This shaft carries a servo's horn and swings 93° each way from neutral, where fixed stops must catch it; heights count from its lower end. Two 6×13×3.5 bearings hold it at −0.1–3.4 and 16.0–19.5, and a 10-tooth pinion (module 0.5, 25°, shift +0.4), 11 mm away and free from 6.5 to 12.8, drives it at 3.4:1 with up to 7.06 N m at the output, inside a room of 9 mm radius. The horn has a standard 25-tooth, 5.9 mm spline and an M3×6 screw, sits between 21.5 and 25.9 and pulls sideways with 282 N; a 2 mm sensor blade enters the lower end by 2.2 mm without play, an O-ring 5.8×0.6 rubs at 19.9, and on the pinion's axis turn a 14.9 mm wheel above 12.8 and a 14.7 mm one at 3.7–4.6. The stops are flats at radius 6.7–7.9, heights 12.9–16.0, 108.9° either side of the direction away from the pinion; 3,000 a year.

Gear, shaft, spline and stop lug are one piece of 16MnCr5, so no joint carries the 7 N m. It is turned, milled, splined, hobbed and case-hardened, then ground on its 5.99 mm journals.

The ratio asks for 34 teeth. With a shift of −0.4 their tips reach 8.8 mm in the 9 mm room, and the face is 6 mm. The hub is 6.7 mm across: enough for shoulders against the bearings' inner rings, and still 0.2 mm clear of the wheel passing above and 0.3 mm clear of the one below. The shoulders leave 0.15 mm of end play.

The lug spans 15.9° each side, which is 108.9 less 93. It reaches 8 mm, past the tooth roots, so the hob simply runs on through its rim. The spline ends in a round relief instead of a sharp step; on the 5.3 mm section over the 3 mm thread, stall gives about 270 MPa of shear. The relief's slope also leads the O-ring onto the journal. At the other end, a 1.96 mm slot pinches the sensor's blade.

The part in build123d (millimetres):

```python
"""Output gear. Origin on the axis at its lower end; the lug points to -y.

The heights named below count from the underside of the servo, 21.8 mm under that origin; z() converts them.
"""

import math
from typing import NamedTuple
from build123d import *

LEAD_IN = 0.3


class Teeth(NamedTuple):
    """Involute spur teeth; shift and addendum are in modules, and the play comes off every tooth."""

    module: float
    count: int
    shift: float
    angle: float
    play: float
    addendum: float = 1

    @property
    def pitch_r(self):
        return self.module * self.count / 2

    @property
    def tip_r(self):
        return self.pitch_r + self.module * (self.addendum + self.shift)

    @property
    def root_r(self):
        return self.pitch_r + self.module * (self.shift - 1.25)


def stage(module, counts, shift, angle, play, short_tip):
    """A pinion, whose short tip keeps a land on its teeth, and its wheel."""
    return Teeth(module, counts[0], shift, angle, play, short_tip), Teeth(module, counts[1], -shift, angle, play)


PINION_3, WHEEL_4 = stage(0.5, (10, 34), 0.4, 25, 0.015, 0.9)
WHEEL_1_T, WHEEL_2_T, WHEEL_3_T, WHEEL_4_T = 0.9, 1.3, 2.9, 6
GEAR_GAP, END_PLAY = 0.3, 0.15  # between wheels that pass, and along each axis
SPLINE_D, SPLINE_ROOT_D, SPLINE_TEETH, SPLINE_LAND = 5.9, 5.3, 25, 0.1  # standard 25-tooth servo spline
SPLINE_Z, SPLINE_TOP, SPLINE_CHAMFER = 42.6, 47.7, 0.45
RELIEF_R, RELIEF_SLOPE = 0.5, 30  # the flutes end in a round relief, whose slope leads the seal onto the journal
HORN_THREAD, HORN_PITCH, HORN_DEPTH, HORN_DRILL_DEPTH, HORN_MOUTH = 3, 0.5, 5, 6.5, 4  # takes the M3 x 6 horn screw
BEARING_BORE = 6
BEARING_W = 3.5
JOURNAL_D = BEARING_BORE - 0.01
HUB_D, HUB_FILLET = 6.7, 0.5
LUG_R, LUG_PITCHES, LUG_BLEND = 8, 3, 3.1
KEY_W, KEY_GRIP, KEY_SLOT_L, KEY_DEPTH = 2, 0.04, 4.4, 2.5  # the slot pinches the sensor's blade, so it has no backlash
NEST_FLOOR = 25.2
WHEEL_1_Z = NEST_FLOOR + GEAR_GAP
WHEEL_2_Z = WHEEL_1_Z + WHEEL_1_T + GEAR_GAP
COLLAR_Z = WHEEL_2_Z + WHEEL_2_T
WHEEL_4_Z = COLLAR_Z + GEAR_GAP
WHEEL_4_TOP = WHEEL_4_Z + WHEEL_4_T
WHEEL_3_Z = WHEEL_4_TOP + GEAR_GAP
GEARS_TOP = WHEEL_3_Z + WHEEL_3_T
CEILING = GEARS_TOP + GEAR_GAP
LOWER_BEARING_Z = NEST_FLOOR - BEARING_W
OUTPUT_Z, HUB_TOP = LOWER_BEARING_Z + 0.1, CEILING - END_PLAY
LUG_ANGLE = LUG_PITCHES * 180 / WHEEL_4.count
UP = (Align.CENTER, Align.CENTER, Align.MIN)


def level(z):
    return Plane.XY.offset(z)


def polar(r, angle):
    return r * math.cos(angle), r * math.sin(angle)


def sector(r, half_angle):
    """A sector about the origin that opens toward -y."""
    with BuildSketch() as outline:
        with BuildLine():
            rim = CenterArc((0, 0), r, -90 - half_angle, 2 * half_angle)
            Polyline(rim @ 1, (0, 0), rim @ 0)
        make_face()
    return outline.sketch


def lug_outline():
    """The hub with the stop lug, whose faces pass through the middles of two teeth."""
    with BuildSketch() as outline:
        add(sector(LUG_R, LUG_ANGLE))
        Circle(HUB_D / 2)
        fillet(outline.vertices().group_by(Axis.Y)[1], LUG_BLEND)
    return outline.sketch


def flank(teeth, tip_r, start=0.35):
    """(radius, half the tooth's angle) up one flank, from start modules above the root to tip_r."""
    alpha = math.radians(teeth.angle)
    base_r, foot_r = teeth.pitch_r * math.cos(alpha), teeth.root_r + start * teeth.module
    thickness = teeth.module * (math.pi / 2 + 2 * teeth.shift * math.tan(alpha)) - teeth.play
    at_base = thickness / (2 * teeth.pitch_r) + math.tan(alpha) - alpha
    radii = [foot_r + (tip_r - foot_r) * k / 4 for k in range(5)]
    rolls = [math.acos(min(base_r / r, 1)) for r in radii]
    return [(r, at_base - math.tan(roll) + roll) for r, roll in zip(radii, rolls)]


def gear_outline(teeth):
    """Spur teeth with round roots; one tooth points along +x."""
    side, step = flank(teeth, teeth.tip_r), 2 * math.pi / teeth.count
    (foot_r, foot), (tip_r, tip) = side[0], side[-1]
    with BuildSketch() as outline:
        with BuildLine():
            for at in (k * step for k in range(teeth.count)):
                Spline(*[polar(r, at - half) for r, half in side])
                ThreePointArc(polar(tip_r, at - tip), polar(tip_r, at), polar(tip_r, at + tip))
                Spline(*[polar(r, at + half) for r, half in reversed(side)])
                ThreePointArc(polar(foot_r, at + foot), polar(teeth.root_r, at + step / 2), polar(foot_r, at + step - foot))
        make_face()
    return outline.sketch


def spline_points():
    """Root and both corners of each crest of the spline; one flute lies on the +y axis."""
    step, land = 2 * math.pi / SPLINE_TEETH, SPLINE_LAND / SPLINE_D
    tooth = [(SPLINE_ROOT_D / 2, 0), (SPLINE_D / 2, step / 2 - land), (SPLINE_D / 2, step / 2 + land)]
    return [polar(r, math.pi / 2 + k * step + angle) for k in range(SPLINE_TEETH) for r, angle in tooth]


def key_outline():
    with BuildSketch() as outline:
        SlotOverall(KEY_SLOT_L, KEY_W - KEY_GRIP)
    return outline.sketch


z = lambda height: height - OUTPUT_Z
with BuildPart() as wheel:  # with the stop lug, through whose rim the tooth gaps run on
    with Locations((0, 0, z(WHEEL_4_Z))):
        Cylinder(WHEEL_4.tip_r + 1, WHEEL_4_T, align=UP)
    extrude(level(z(WHEEL_4_TOP)) * lug_outline(), GEARS_TOP - WHEEL_4_TOP, dir=(0, 0, 1))
    fillet(wheel.faces().filter_by(Plane.XY).sort_by(Axis.Z)[1].inner_wires()[0].edges(), HUB_FILLET)
    extrude(level(z(WHEEL_4_Z)) * gear_outline(WHEEL_4), GEARS_TOP - WHEEL_4_Z, dir=(0, 0, 1), mode=Mode.INTERSECT)
with BuildPart() as gear:
    with BuildSketch(Plane.XZ) as shaft:
        half = [
            (0, OUTPUT_Z), (JOURNAL_D / 2 - LEAD_IN, OUTPUT_Z), (JOURNAL_D / 2, OUTPUT_Z + LEAD_IN), (JOURNAL_D / 2, NEST_FLOOR),
            (HUB_D / 2, NEST_FLOOR), (HUB_D / 2, WHEEL_4_Z), (HUB_D, WHEEL_4_Z), (HUB_D, WHEEL_4_TOP), (HUB_D / 2, WHEEL_4_TOP),
            (HUB_D / 2, HUB_TOP), (JOURNAL_D / 2, HUB_TOP), (JOURNAL_D / 2, SPLINE_Z), (SPLINE_D / 2, SPLINE_Z),
            (SPLINE_D / 2, SPLINE_TOP - SPLINE_CHAMFER), (SPLINE_D / 2 - SPLINE_CHAMFER, SPLINE_TOP), (0, SPLINE_TOP),
        ]
        Polygon(*[(r, z(height)) for r, height in half], align=None)
        fillet(shaft.vertices().sort_by_distance((HUB_D / 2, z(WHEEL_4_Z), 0))[0], HUB_FILLET)
        with Locations(Location((SPLINE_ROOT_D / 2 + RELIEF_R, z(SPLINE_Z)), RELIEF_SLOPE)):
            SlotCenterPoint((0, -RELIEF_R), (0, 0), 2 * RELIEF_R, mode=Mode.SUBTRACT)
    revolve(axis=Axis.Z)
    add(wheel.part)
    with BuildSketch(level(z(SPLINE_Z))):
        Circle(HUB_D / 2)
        Polygon(*spline_points(), align=None, mode=Mode.SUBTRACT)
    extrude(amount=SPLINE_TOP - SPLINE_Z, mode=Mode.SUBTRACT)
    with Locations((0, 0, z(SPLINE_TOP))):
        CounterSinkHole(HORN_THREAD / 2, HORN_MOUTH / 2, HORN_DEPTH, 90)
        Hole((HORN_THREAD - HORN_PITCH) / 2, HORN_DRILL_DEPTH)
    extrude(key_outline(), KEY_DEPTH, mode=Mode.SUBTRACT)  # slot for the sensor

result = gear.part
```
